Two toothed belts run in the side of a robot's wrist, and wet ore dust must stay out (IP65). This part closes their case.
- The case's rim is flat and 14 mm wide. Its outline wraps two circles: radius 86 at the origin and radius 56.5 at x −203.
- M6 threads in the rim: on radius 79 about the origin at ±35° and ±100°, and on radius 49 about the small end at 100°, 180° and 260°.
- Pulleys and a screw head stand up to 14 mm proud of the rim, anywhere inside it.
- The joint is closed with flange sealant. Fitters take the part off to set the belts.
- It swings with the arm and gets knocked, but carries no working load.
- Yearly need: 100.

A shallow lid with a flat rim is quickest milled from 6061 plate. At 100 a year a casting would need a pattern and still have its rim milled.

- The outline follows the case, and the 14 mm rim matches it for the sealant.
- The pocket is 17 mm deep, which leaves 3 mm over the highest screw head. The roof above it is 6 mm thick, to stand knocks.
- The seven M6 heads sit in 11 mm counterbores, 8 mm deep, so they lie 2 mm below the surface and don't catch. In the 14 mm rim each counterbore keeps 1 to 2 mm of metal on either side.
- 15 mm of metal stays under the heads, so the screws press the rim down without bending it.
- The sealant holds the cover down and its edge is flush with the case, so with a plain rim fitters would drive a blade into the joint and score it. The rim's underside therefore has two notches for a lever, open to the outside, at the middle of the two straight sides: 20 mm long, 3 mm high and 5 mm into the rim. That leaves 9 mm of rim for the sealant there.

CAD program (OpenSCAD, mm):

```openscad
// Belt cover.

$fn = 96;
eps = 0.01;

function polar(r, angle, x = 0, y = 0) = [x + r * cos(angle), y + r * sin(angle)];

CROSS_X = -203;
MAIN_R = 86;
CROSS_R = 56.5;
RIM = 14;
COVER_SCREWS = [
    for (a = [-100, -35, 35, 100]) polar(79, a),
    for (a = [100, 180, 260]) polar(49, a, CROSS_X)
];

COVER_H = 23;
COVER_ROOM = 17;
SCREW_D = 6.6;
SEAT_D = 11;
SEAT_Z = 15;

// in the rim's underside, for the lever that parts the sealed joint
NOTCH_L = 20;
NOTCH_DEPTH = 5;
NOTCH_H = 3;
NOTCH_R = 3;

// direction of the normal to the upper straight side
SIDE_ANGLE = acos((MAIN_R - CROSS_R) / CROSS_X);

module side_arm(less = 0) {
    hull() {
        circle(MAIN_R - less, $fn = 288);
        translate([CROSS_X, 0]) circle(CROSS_R - less, $fn = 288);
    }
}

module screw_hole() {
    translate([0, 0, -eps]) cylinder(d = SCREW_D, h = COVER_H + 2 * eps);
    translate([0, 0, SEAT_Z]) cylinder(d = SEAT_D, h = COVER_H - SEAT_Z + eps);
}

// Drawn about the middle of its mouth, along x; the half that lies outside the rim cuts air.
module lever_notch() {
    offset(r = NOTCH_R)
        square([NOTCH_L - 2 * NOTCH_R, 2 * (NOTCH_DEPTH - NOTCH_R)], center = true);
}

difference() {
    linear_extrude(COVER_H) side_arm();

    translate([0, 0, -eps]) linear_extrude(COVER_ROOM + eps) side_arm(RIM);

    for (p = COVER_SCREWS)
        translate(p) screw_hole();

    // the two straight sides
    for (side = [0, 1])
        mirror([0, side, 0])
            translate([CROSS_X / 2, 0, -eps])
                rotate(SIDE_ANGLE - 90)
                    translate([0, (MAIN_R + CROSS_R) / 2, 0])
                        linear_extrude(NOTCH_H + eps) lever_notch();
}
```
